In each half of a yo-yo a ring lines the string gap round the centre bearing. Measure heights from the middle of the gap.

It must:
- fill a pocket in the sheet-metal shell, 20.0 mm across at its floor (height 3.2 mm, corner radius 1 mm) and 22.1 mm at its mouth (1.4 mm);
- fit a hub of 11.05 mm, whose straight knurl stands 0.15 mm over that to centre and key the ring, and whose rim is spread to 12 mm across between heights 1.9 and 2.4 mm to hold it;
- clear the bearing's outer ring, 12.7 mm across with its face at 1.59 mm, yet leave no room for a 1.3 mm string;
- hold a stick-on rubber ring, 19 x 14.5 x 1 mm, flush at 1.4 mm with both edges covered;
- carry about 175 N towards the gap when the yo-yo's rim is squeezed;
- not fray the string, and hold under 100 ppm of lead.

We need 400,000 a year.

All the detail sits in a ring 1.8 mm thick, and the land between rubber and bearing comes out only 0.6 mm wide. Die-cast zinc fills that and comes out to size, which suits 400,000 a year. Low-lead alloy meets the limit.

The groove is 1 mm deep and leaves 0.8 mm of metal behind the rubber. The bearing's recess is 13.1 mm across at its mouth, about 0.2 mm clear a side, and its floor lies 0.3 mm behind the bearing's face. Groove and recess walls have 5 degrees of draft so the casting releases.

The 11 mm hole has a 0.5 mm countersink at the gap side, where the hub's spread rim beds. The outside follows the pocket's slope with 0.1 mm of play, and the back corner is rounded by 1 mm to clear the shell's bend. Edges that meet the string are rounded by 0.15 mm, then the part is tumbled and nickel-plated.

The part in CadQuery (millimetres):

```python
"""Seat. It fills the shell's pocket and backs its floor. Its groove holds the pad flush; its recess clears the R188's outer ring."""

from math import radians, tan
import cadquery as cq

GAP = 2.8  # a tug brings it back; the wide R188 opens it to 4.4 for bind play
WALL_Z = GAP / 2
EDGE = 0.15
SHEET = 1
POCKET_R, POCKET_DEPTH, POCKET_SLOPE = 10.3, 1.8, 30  # takes the seat, and raises the cup's floor
POCKET_Z = WALL_Z + POCKET_DEPTH
PILOT_HOLE = 11  # in shell and seat
CENTRE_D = 12.7
PAD_D, PAD_BORE, PAD_T = 19, 14.5, 1
RECESS_D, RECESS_Z = CENTRE_D + 0.4, 1.9
SEAT_PLAY, SEAT_DRAFT = 0.1, 5
FLARE = 0.5


def lean(height, angle):
    return height * tan(radians(angle))


back_r = POCKET_R - lean(SHEET / 2, 45 - POCKET_SLOPE / 2) - SEAT_PLAY
back, rim = (back_r, POCKET_Z), (back_r + lean(POCKET_DEPTH, POCKET_SLOPE), WALL_Z)
groove_z, taper = WALL_Z + PAD_T, lean(PAD_T, SEAT_DRAFT)
outer_lip, inner_lip, recess_lip = (PAD_D / 2 + taper, WALL_Z), (PAD_BORE / 2 - taper, WALL_Z), (RECESS_D / 2, WALL_Z)
pilot_edge = (PILOT_HOLE / 2 + EDGE, POCKET_Z)

section = (
    cq.Sketch()
    .polygon([
        pilot_edge, (PILOT_HOLE / 2, POCKET_Z - EDGE),
        (PILOT_HOLE / 2, RECESS_Z + FLARE), (PILOT_HOLE / 2 + FLARE, RECESS_Z),
        (RECESS_D / 2 - lean(RECESS_Z - WALL_Z, SEAT_DRAFT), RECESS_Z), recess_lip, inner_lip,
        (PAD_BORE / 2, groove_z), (PAD_D / 2, groove_z), outer_lip, rim, back, pilot_edge])
    .vertices(cq.selectors.NearestToPointSelector((*back, 0)))
    .fillet(SHEET)
    .reset()
    .vertices("<Y")  # the lips and the rim
    .fillet(EDGE)
    .reset()
)
seat = cq.Workplane("XZ").placeSketch(section).revolve(360, (0, 0, 0), (0, 1, 0))

result = seat
```
